- Closes the nose of a spraying drone from below, under a hood.
- Datum: midway between the two rear posts, on the posts' lower faces; y forward, z up.
- Four posts with M4 threads come down from the equipment deck: x ±54, y 0 and x ±42, y 93. A radar's bracket hangs from the front two, under this part.
- The hood's rim is at z 23. Half its width is 189 mm from y 15 to 47, 171 at y 105 and 77 at y 165. Its front is open up to z 65, behind a sloping face that runs from y 144 at the rim forward to y 164 at the top.
- A camera 93 mm wide and 42 high looks out forward, centred at z 49.
- The radar's cable passes at x 22, y 63, in a grommet for a 16 mm hole.
- Hinges and landing gear take the corners outside x ±147, behind y 10.
- Rain and wash water get in from behind and must not stay.
- 1,000 a year.

Nothing heavy rests on this cover: the radar's screws clamp its floor against the posts, and the posts carry the weight. So I choose a 2.5 mm PC-ABS moulding, tough and light.

A flat rim follows the hood's outline. From it a boat-shaped keel drops about 26 mm, which brings the floor to the posts and stiffens what would be a wide, floppy sheet. Its sides flare upward, so it leaves the mould freely.

At the front the tray rises in a sloping chin on each side of the camera. The camera's window between them is about 112 mm wide and open at the top, and so it needs no slide in the mould.

Water can't be kept out, so I let it go: two 8 mm holes in the floor, one on each side, at x ±80. The moulding is gated in the middle of the floor, beside the 16 mm hole for the radar's cable.

The model, in CadQuery:

```python
"""Nose tray, in the aircraft's coordinates: the brief's datum lies at (0, -315, 392.8), and x and y run the other way, so the nose points to -y."""

from math import cos, radians, sin
import cadquery as cq

SIDES = (1, -1)
CLEARANCE = {3: 3.4, 4: 4.5, 5: 5.5, 6: 6.6}
FRAME_Z, FRAME_SLOPE = 533, 11
HINGE_Y = 260
ARM_TILT = 7.5
CROSS_H = 52
GROMMET_D = 16
DECK_T = 4
DECK_REACH = 32
CROSS_FRONT_Z = FRAME_Z - HINGE_Y * sin(radians(FRAME_SLOPE))
NOSE_DECK_Z = CROSS_FRONT_Z + DECK_REACH * sin(radians(ARM_TILT)) - CROSS_H / 2 * cos(radians(ARM_TILT))
COVER_WALL, COVER_DRAFT, COVER_HALF = 2.5, 1.5, 189
SHORT_POST = 65
NOSE_SEAM, NOSE_FLOOR = 416, NOSE_DECK_Z - DECK_T - SHORT_POST - COVER_WALL
NOSE_PLAN = [(77, -480), (171, -420), (COVER_HALF, -362)]
CHIN_TOP = 458
CHIN = cq.Plane(origin=(0, -479, CHIN_TOP), xDir=(1, 0, 0), normal=(0, -42, -20))
WINDOW_W, WINDOW_TOP, WINDOW_R = 110, 471, 14
NOSE_TRAY_REAR = [(COVER_HALF, -330), (146, -330), (122, -279)]
NOSE_KEEL = ([(96, -452), (142, -420), (142, -338), (117, -286)], [(70, -440), (96, -416), (96, -342), (84, -298)])  # at rim and floor
NOSE_TRAY_POSTS, RADAR_LEAD = [(42, -408), (54, -315)], (-22, -378)
DRAIN_D = 8
NOSE_DRAIN = (80, -370)


def both_sides(points):
    """A closed outline from its half on the side of positive first coordinates."""
    return [*points, *((-a, b) for a, b in reversed(points))]


def mirrored(points):
    return [(side * x, y) for x, y in points for side in SIDES]


def outline(points, z, radius, grow=0):
    """A polygon at a height, grown all round and with round corners."""
    wire = cq.Wire.makePolygon([cq.Vector(x, y, 0) for x, y in points], close=True)
    if grow:
        wire = wire.offset2D(grow, "intersection")[0]
    return cq.Sketch().face(wire).vertices().fillet(radius).moved(cq.Location(cq.Vector(0, 0, z)))


def camera_window():
    half = [(WINDOW_W / 2, WINDOW_TOP), (WINDOW_W / 2 + 3, NOSE_SEAM - 2 * WINDOW_R)]
    return (
        cq.Workplane("XZ", origin=(0, -450, 0))
        .polyline(both_sides(half)).close()
        .extrude(70)
        .edges("|Y").fillet(WINDOW_R)
    )


def keel_body(keel, seam, floor, inset):
    """The boat-shaped belly of a tray. Inset, it rises through the rim."""
    rim, bottom = keel
    lower = outline(both_sides(bottom), floor + inset, 8, grow=-0.5 * inset)
    upper = outline(both_sides(rim), seam - COVER_WALL + inset, 8, grow=-0.5 * inset)
    return cq.Workplane("XY").placeSketch(lower, upper).loft(ruled=True)


def floor_holes(points, d):
    return cq.Workplane("XY", origin=(0, 0, NOSE_FLOOR)).pushPoints(points).circle(d / 2).extrude(COVER_WALL)


def tray(rim, keel, seam, floor, posts, drain):
    """The rim, the keel, the screw holes under the posts and the drains."""
    return (
        cq.Workplane("XY", origin=(0, 0, seam))
        .polyline(both_sides(rim)).close()
        .extrude(-COVER_WALL)
        .union(keel_body(keel, seam, floor, 0))
        .cut(keel_body(keel, seam, floor, COVER_WALL))
        .cut(floor_holes(mirrored(posts), CLEARANCE[4]))
        .cut(floor_holes(mirrored([drain]), DRAIN_D))
    )


def make_nose_tray():
    chin = (
        cq.Workplane("XY", origin=(0, 0, NOSE_SEAM))
        .polyline(both_sides(NOSE_PLAN)).close()
        .extrude(CHIN_TOP - NOSE_SEAM, taper=COVER_DRAFT)
        .intersect(cq.Workplane(CHIN).workplane(offset=-COVER_WALL).rect(500, 300).extrude(100))
        .cut(camera_window())
    )
    return (
        tray(NOSE_PLAN + NOSE_TRAY_REAR, NOSE_KEEL, NOSE_SEAM, NOSE_FLOOR, NOSE_TRAY_POSTS, NOSE_DRAIN)
        .cut(floor_holes([RADAR_LEAD], GROMMET_D))
        .union(chin)
        .cut(cq.Workplane(CHIN).rect(500, 300).extrude(100))
    )


result = make_nose_tray()
```
